Cables and a 6 mm air hose run through the hollow centre of a robot's wrist joints. Where they come out at the output side they need a smooth mouth, and the cables need something to be tied to, because they twist by up to 225 degrees each way inside the joint. The hose is not tied, so that it can twist over its whole length.

The datum is the output's steel face.
- In it is a round recess, 20.3 mm across and 1 mm deep. Under that the passage is 14 mm wide, with metal edges.
- Eight screw heads stand 5 mm high around it; their inner sides touch a 21.5 mm circle.
- In the tightest joint another plate lies 13 mm above the face.
- The tie is nylon, 2.5 mm wide, and holds 80 N.

After the mouth the harness turns off to one side. The space is dry and closed. We need 60 a year.

A mouth with a tongue on one side is an awkward shape to machine and too few to mould, so it is printed in PA12 powder, which is also kind to cable sleeves.

The ring is 20 mm outside, so it drops into the recess for bonding and clears the screw heads. It stands 3.5 mm above the face. Its bore narrows from 14 to 13.6 mm, so the harness touches nylon and not the metal edge below, and it flares to 15.2 mm at the top.

The tongue rises from a quarter of the ring only; the other three quarters stay open for the harness to turn away. It is 1.7 mm thick. On its back is a groove 4 mm wide between ridges 0.5 mm high, so the tie can't slip off when the harness twists. It ends at 11 mm, 2 mm under the plate.

CAD program (build123d, mm):

```python
"""Harness collar S. z = 0 on the output's steel face, +z out of the joint. Size M, in the elbow, reaches on and carries a cable coupler."""

from types import SimpleNamespace as Sizes
from build123d import *

FRONT_WALL = 4
NOSE = 8
CAP_T = 9
BOARD_T = 1.6
STANDOFF = 6
ENCODER_T = 3
OUTPUT_RING_T = 6
OUTPUT_RING_GAP = 2
TUBE_WALL_T = 1
TUBE_OUT = 0.5
TUBE_SUNK = 2.5
RUNNER_T = 1.5
RUNNER_SEAT = 3
HARNESS_COLLAR = (2, 3.5)
COLLAR_SEAT = 1
TONGUE_T = 1.5
TIE_W = 2.5
EYE_INSET = 0.2
COUPLER, COUPLER_AT, COUPLER_PAD = (18, 24, 30), 22, 3  # in the elbow, where the harness and hose of forearm and wrist plug in
RATIO, EFFICIENCY, WAVE_SEAT = 160, 0.75, 10  # the last: length of the wave generator's hub, where the cup leaves room for it


def cartridge(**sizes):
    """The sizes of a cartridge, with the levels that follow from them."""
    j = Sizes(**sizes)
    j.spline_top = j.flange + j.spline
    j.cup_top = j.spline_top + j.cup
    j.roller_top = j.cup_top + 1 + j.roller
    j.sensor_seat = j.roller_top + 2
    j.output = j.sensor_seat + j.sensor
    j.hub_stack = j.output - j.cup_top + j.boss
    j.wall_back = j.flange - FRONT_WALL
    j.stack_front = j.wall_back - 1 - j.turns
    j.stack_back = j.stack_front - j.stack
    j.cap_front = j.stack_back - j.turns - 1
    j.cap_back = j.cap_front - CAP_T
    j.brake_back = j.cap_back - j.brake
    j.shaft_back = j.brake_back - 1 - ENCODER_T
    j.board_front = j.brake_back - STANDOFF
    j.board_back = j.board_front - BOARD_T
    j.rated = min(j.mean_nm, j.motor_nm * RATIO * EFFICIENCY)  # mean_nm and peak: the mean and the repeated peak torque that the gear bears
    j.runner_face = j.cup_top - j.boss - 1.5 * j.v_ring  # the V-ring's back lies against the flexspline
    j.runner_d = j.tube + 3 * j.v_ring + 2  # a V-ring of type A asks for a face of its shaft and three sections
    j.shaft_front = j.runner_face - RUNNER_T
    j.wave_end = min(j.flange + NOSE + 1 + WAVE_SEAT, j.shaft_front - RUNNER_SEAT - 0.5)
    j.tube_back = j.board_back - OUTPUT_RING_GAP - OUTPUT_RING_T - TUBE_OUT
    j.tube_length, j.tube_bore = j.output - TUBE_SUNK - j.tube_back, j.tube - 2 * TUBE_WALL_T
    j.earth_r = j.lead_r + 1.5
    j.case_d, j.pilot = j.motor + 2 * j.case_wall, j.motor + 2 * j.case_wall + 1
    j.room, j.seal_d, j.window_d = j.od + 2, j.od + 5, 2 * j.window_r + j.window
    return j


MEDIUM = cartridge(name="M", gear=32, od=110, pcd=100, bolt=5, bolts=(60, 70), pin=24, flange=9, spline=14, cup=24, pd=81.3, register=88, boss=8, roller=14, race=80, rollers=6, static_kn=41, tilt_nm=500,
                   sensor=10, sensor_d=90, hub=52, hub_pcd=39, hub_bolt=(8, 35), hub_pin=(4, 44), centring=26, rim_pcd=77, rim_bolt=(6, 18), window_r=29, window=6, dowel=4, floor=8, ring=13,
                   motor=80, stack=20, turns=5, gap=58, rotor=47, case_wall=3, lead_r=34.5, shaft=30, bore=22, bearing=42, seal=37, tight=0.06, tube=20, tie=11, v_ring=4, brake_d=70, brake=13, brake_bolt=16,
                   motor_nm=1.9, brake_nm=3, mean_nm=281, peak=484, grams=dict(spline=445, cup=178, wave=220, outer=450, inner=480, stator=410, rotor=130, brake=240, hub=35))
SMALL = cartridge(name="S", gear=25, od=85, pcd=75, bolt=4, bolts=(50, 60), pin=20, flange=8, spline=10, cup=22, pd=63.5, register=68, boss=7, roller=11, race=60, rollers=5, static_kn=24, tilt_nm=240,
                  sensor=9, sensor_d=66, hub=39, hub_pcd=30, hub_bolt=(5, 30), hub_pin=(4, 32), centring=20, rim_pcd=58, rim_bolt=(4, 16), window_r=22, window=5, dowel=3, floor=8, ring=12,
                  motor=60, stack=16, turns=4, gap=42, rotor=33, case_wall=3, lead_r=25, shaft=25, bore=17.5, bearing=37, seal=32, tight=0.05, tube=16, tie=7.5, v_ring=3, brake_d=58, brake=11, brake_bolt=12,
                  motor_nm=0.75, brake_nm=1, mean_nm=140, peak=229, grams=dict(spline=200, cup=84, wave=110, outer=220, inner=220, stator=200, rotor=55, brake=130, hub=20))
UP = (Align.CENTER, Align.CENTER, Align.MIN)


def outline(outer, inner):
    """The half section of a round piece; outer and inner are (diameter, z), both from the back to the front."""
    with BuildSketch(Plane.XZ) as half:
        Polygon(*[(d / 2, z) for d, z in [*outer, *reversed(inner)]], align=None)
    return half.sketch


j = SMALL

(wall, height), bore, back = HARNESS_COLLAR, j.tube_bore, j.tube_bore + 2 * TONGUE_T
end, inner = COUPLER_AT if j is MEDIUM else j.tie + TIE_W + 1, bore - 2 * EYE_INSET
with BuildPart() as collar:
    revolve(outline([(j.tube + 2 * wall, -COLLAR_SEAT), (j.tube + 2 * wall, height)], [(bore, -COLLAR_SEAT), (inner, 0), (inner, height - 1), (bore + 1.2, height)]))
    tongue = [(back + 1, height - 1), (back + 1, j.tie - TIE_W), (back, j.tie - TIE_W + 0.5), (back, j.tie + TIE_W - 0.5), (back + 1, j.tie + TIE_W), (back + 1, end)]
    revolve(outline(tongue, [(inner, height - 1), (inner, end)]).rotate(Axis.Z, 135), revolution_arc=90)
    if j is MEDIUM:
        with Locations((-(COUPLER[0] + COUPLER_PAD) / 2, 0, COUPLER_AT - 5)):
            Box(COUPLER_PAD, COUPLER[1], COUPLER[2] + 5, align=UP)

result = collar.part
```
